- Seals 96 disposable pipette tips against the underside of a pipetting head, all at once.
- Datum: the head's centre. Its flat underside measures 90 x 124 mm and has 96 air outlets of 1.5 mm, 8 x 12 at 9 mm; the row of 12 runs along the 124 mm.
- Under each outlet comes a tip with a flat rim, 5.4 mm inside and 6.6 mm outside.
- Two 3 mm pins stand on the long centre line, 58 mm either side of the datum.
- The seal is glued to the underside, and must stay there when the tips are lowered.
- Springs press the tips up with about 1000 N in all. The rims come to rest some 2.5 mm below the head.
- Moist air from aqueous samples, at room temperature.
- 200 a year.

Ninety-six rims never stand quite level, so the seal must yield under a light load. Each tip gets 1000 / 96 = 10.4 N. On a rim of 11.3 mm² that is 0.9 MPa.

Silicone of about 30 Shore A should give way by some 0.45 mm under this. With the rims resting near 2.5 mm, a 3 mm sheet fits, and the squeeze is 15 %.

Each channel has a 2.5 mm hole. It clears the 1.5 mm outlet by 0.5 mm all round, yet stays 1.45 mm inside the rim's inner edge, so the whole rim lands on rubber.

The outline is 80 x 110 mm. It reaches 2.2 mm past the outermost rims along the row of 12, and stops 1.5 mm short of the pins.

One sheet replaces 96 separate seals. Silicone adhesive holds it to the head, as other glues hardly grip silicone. Holes and outline are laser cut in the same pass, so no die is needed.

The part in build123d (millimetres):

```python
"""Pad. The head's centre lies at x = 318, y = 0, and its underside at z = 360; the rows of 12 run along y."""

from build123d import *

HEAD_X = 318
CENTRING_Y = 58
CHANNEL_PITCH = 9
ROWS = 8
COLUMNS = 12
PAD_Z = (357, 360)
XP = (1, 0, 0)
YP = (0, 1, 0)
ZP = (0, 0, 1)
CUT = Mode.SUBTRACT


def size(span):
    return span[1] - span[0]


def about(centre, half):
    return centre - half, centre + half


def both(half):
    return -half, half


CHANNELS = [(HEAD_X + (i - (ROWS - 1) / 2) * CHANNEL_PITCH, (j - (COLUMNS - 1) / 2) * CHANNEL_PITCH) for i in range(ROWS) for j in range(COLUMNS)]
PLANES = {"x": Plane.YZ, "y": Plane.XZ, "z": Plane.XY}
WAYS = {"x": XP, "y": YP, "z": ZP}


def sketch_plane(axis, at):
    return PLANES[axis].offset(-at if axis == "y" else at)


def outline(axis, at, points):
    """A polygon square to axis; a third number rounds that corner."""
    with BuildSketch(sketch_plane(axis, at)) as shape:
        Polygon(*[p[:2] for p in points], align=None)
        for r in {p[2] for p in points if len(p) > 2 and p[2]}:
            fillet([shape.vertices().sort_by_distance((*p[:2], 0))[0] for p in points if p[2:] == (r,)], r)
    return shape.sketch


def prism(axis, span, points, mode=Mode.ADD):
    extrude(outline(axis, span[0], points), amount=size(span), dir=WAYS[axis], mode=mode)


def box_points(a, b, r=0):
    return [(a[0], b[0], r), (a[1], b[0], r), (a[1], b[1], r), (a[0], b[1], r)]


def block(x, y, z, r=0, axis="z", mode=Mode.ADD):
    span, a, b = {"x": (x, y, z), "y": (y, x, z), "z": (z, x, y)}[axis]
    prism(axis, span, box_points(a, b, r), mode)


def rounds(axis, span, centres, d, mode=CUT):
    with BuildSketch(sketch_plane(axis, span[0])) as shape:
        with Locations(*centres):
            Circle(d / 2)
    extrude(shape.sketch, amount=size(span), dir=WAYS[axis], mode=mode)


with BuildPart() as pad:
    block(about(HEAD_X, 40), both(CENTRING_Y - 3), PAD_Z, 3)
    rounds("z", PAD_Z, CHANNELS, 2.5)

result = pad.part
```
